An electric cylinder needs a body 212 mm long between two steel end pieces, whose 124.92 mm spigots enter it 8 mm with O-rings and whose 5 mm clocking dowels stand off the axis by 38.5 mm towards the torque strip and 58 mm towards the switches. Four 16 mm tie rods on a 110 mm square clamp it with 100 kN, and a 60 kN pull on the rod adds to that; inside, a piston runs on guide tape in a 125 mm bore. From the front end, one side takes a torque strip with M6 screws at 30, 80, 130 and 180 mm, 5 mm dowels at 55 and 155 and a grease nipple at 105. The side a quarter turn from it, anticlockwise as seen from the front, needs an M8x0.75 greasing hole at 106, and the side opposite that hole holds magnetic switches for 5.4 mm T-slots, 30 mm either side of its middle. Yearly need: 200, at IP54.

The body is squeezed, never pulled, so it can be light. An extrusion in 6063-T6 brings the switch slots and the notches for the tie rods at no machining cost, and 200 pieces use 42 m of it a year. All four faces have the same two slots.

The outside is 134 mm square, which leaves 4.5 mm of wall at the middle of each face. The section is about 3,280 mm², or some 2,850 at the chamfered ends, so even 100 + 60 kN gives under 60 MPa. The tie rods lie in the corner notches, within the square.

After sawing, the bore and end faces are machined, because the piston and O-rings need a true 125 mm. Bore chamfers of 1 mm lead the O-rings in. The dowel holes in the end faces are 5.3 mm, since the spigots already centre the ends and the dowels only set the angle. Those for the torque strip are 5.05 mm, because its dowels locate it. At the rear end, two slots lose their lips for 44 mm to let the switches in.

CAD program (FreeCAD, mm):

```python
"""Barrel."""

import FreeCAD as App
import Part
from FreeCAD import Vector
from math import radians, sin, tan

EDGE = 0.5
LEAD_IN = 1
CLEARANCE = {4: 4.5, 5: 5.5, 6: 6.6, 8: 9, 10: 11, 16: 17}
DRILL_POINT = 140
DOWEL_DEPTH = 5
DOWEL_SLIP, DOWEL_FREE = 5.05, 5.3  # holes that slide over a pressed dowel: where it locates, and where it only clocks beside a spigot
BODY_W = 134
BARREL_L, BORE = 212, 125
EAR, EAR_CHAMFER, LEDGE, LEDGE_Y, DIE_RADIUS = 43.5, 4, 47, 51, 0.4
SLOT_X, SLOT_MOUTH = 30, 5.4  # T-slot for standard cylinder switches
SLOT_W, SLOT_LIP, SLOT_DEPTH = 7.2, 1.6, 6
ENTRY_W, ENTRY_L, ENTRY_DEPTH = 8, 44, 2  # the rear slots lose their lips here, to let the switches in
BARREL_DOWEL = (38.5, 58)
KEY_SCREW, KEY_SCREWS, KEY_PITCH, KEY_FIRST = 6, 4, 50, 30
KEY_H = 14
KEY_DOWELS = (-50, 50)
KEY_NIPPLE_HOLE = 9
PLUG_THREAD = 8
KEY_Z = KEY_FIRST + KEY_PITCH * (KEY_SCREWS - 1) / 2
KEY_HOLES = [KEY_FIRST + KEY_PITCH * k for k in range(KEY_SCREWS)]


def point_of(d, angle=DRILL_POINT):
    """Height of a drill's point."""
    return d / 2 / tan(radians(angle / 2))


def plain_holes(outward, heights, d, depth):
    """Tools for holes into the side that looks outward, one at each height."""
    return [Part.makeCylinder(d / 2, depth, outward * (BODY_W / 2) + Vector(0, 0, z), outward * -1) for z in heights]


def free_dowel_hole(place, z, inward):
    """The loose side of a clocking dowel, with its lead-in."""
    deep = DOWEL_DEPTH + 1
    r = DOWEL_FREE / 2
    start = Vector(place[0], place[1], z)
    lead_in = Part.makeCone(r + EDGE, r, EDGE, start, inward)
    hole = Part.makeCylinder(r, deep - EDGE, start + inward * EDGE, inward)
    point = Part.makeCone(r, 0, point_of(DOWEL_FREE), start + inward * deep, inward)
    return lead_in.multiFuse([hole, point])


def barrel_outline():
    """The extrusion's outside: a face with two switch slots, then the notch for a tie rod, four times round."""
    face, lip, floor = BODY_W / 2, BODY_W / 2 - SLOT_LIP, BODY_W / 2 - SLOT_DEPTH
    slot = [(-SLOT_MOUTH / 2, face), (-SLOT_MOUTH / 2, lip), (-SLOT_W / 2, lip), (-SLOT_W / 2, floor)]
    slot += [(-x, y) for x, y in reversed(slot)]
    eighth = [(SLOT_X + x, y) for x, y in slot] + [(EAR - EAR_CHAMFER, face), (EAR, face - EAR_CHAMFER), (EAR, LEDGE_Y), (LEDGE, LEDGE_Y)]
    quarter = eighth + [(y, x) for x, y in reversed(eighth)]
    outline = []
    for _ in range(4):
        outline += quarter
        quarter = [(y, -x) for x, y in quarter]
    return outline[::-1]


def rounded(points, radius):
    """The closed wire through these corners, each rounded to the radius."""
    corners = [Vector(x, y, 0) for x, y in points]
    arcs = []
    for k, corner in enumerate(corners):
        back = (corners[k - 1] - corner).normalize()
        ahead = (corners[(k + 1) % len(corners)] - corner).normalize()
        half = back.getAngle(ahead) / 2
        reach = radius / tan(half)
        middle = (back + ahead).normalize() * (radius / sin(half) - radius)
        arcs.append((corner + back * reach, corner + middle, corner + ahead * reach))
    edges = []
    for k, (start, middle, end) in enumerate(arcs):
        edges.append(Part.Arc(start, middle, end).toShape())
        edges.append(Part.LineSegment(end, arcs[(k + 1) % len(arcs)][0]).toShape())
    return Part.Wire(edges)


def switch_entry(x):
    """The round-ended pocket that opens a rear slot at the top end."""
    r, y, low, high = ENTRY_W / 2, BODY_W / 2, BARREL_L - ENTRY_L, BARREL_L + 1
    left, right = Vector(x - r, y, low), Vector(x + r, y, low)
    top_left, top_right = Vector(x - r, y, high), Vector(x + r, y, high)
    wire = Part.Wire([
        Part.Arc(left, Vector(x, y, low - r), right).toShape(),
        Part.LineSegment(right, top_right).toShape(),
        Part.LineSegment(top_right, top_left).toShape(),
        Part.LineSegment(top_left, left).toShape(),
    ])
    return Part.Face(wire).extrude(Vector(0, -ENTRY_DEPTH, 0))


part = Part.Face(rounded(barrel_outline(), DIE_RADIUS)).extrude(Vector(0, 0, BARREL_L))
part = part.cut(Part.makeCylinder(BORE / 2, BARREL_L))
bore_edges = [e for e in part.Edges if isinstance(e.Curve, Part.Circle) and e.Curve.Radius > BORE / 2 - 1]
part = part.makeChamfer(LEAD_IN, bore_edges)

tools = plain_holes(Vector(1, 0, 0), KEY_HOLES, CLEARANCE[KEY_SCREW], KEY_H)
tools += plain_holes(Vector(0, -1, 0), [BARREL_L / 2], PLUG_THREAD, KEY_H)
tools += plain_holes(Vector(1, 0, 0), [KEY_Z + z for z in KEY_DOWELS], DOWEL_SLIP, KEY_H)
tools += plain_holes(Vector(1, 0, 0), [KEY_Z], KEY_NIPPLE_HOLE, KEY_H)
tools += [switch_entry(x) for x in (-SLOT_X, SLOT_X)]
tools.append(free_dowel_hole(BARREL_DOWEL, BARREL_L, Vector(0, 0, -1)))
tools.append(free_dowel_hole(BARREL_DOWEL, 0, Vector(0, 0, 1)))
for tool in tools:
    part = part.cut(tool)

result = part
Part.show(result)
```
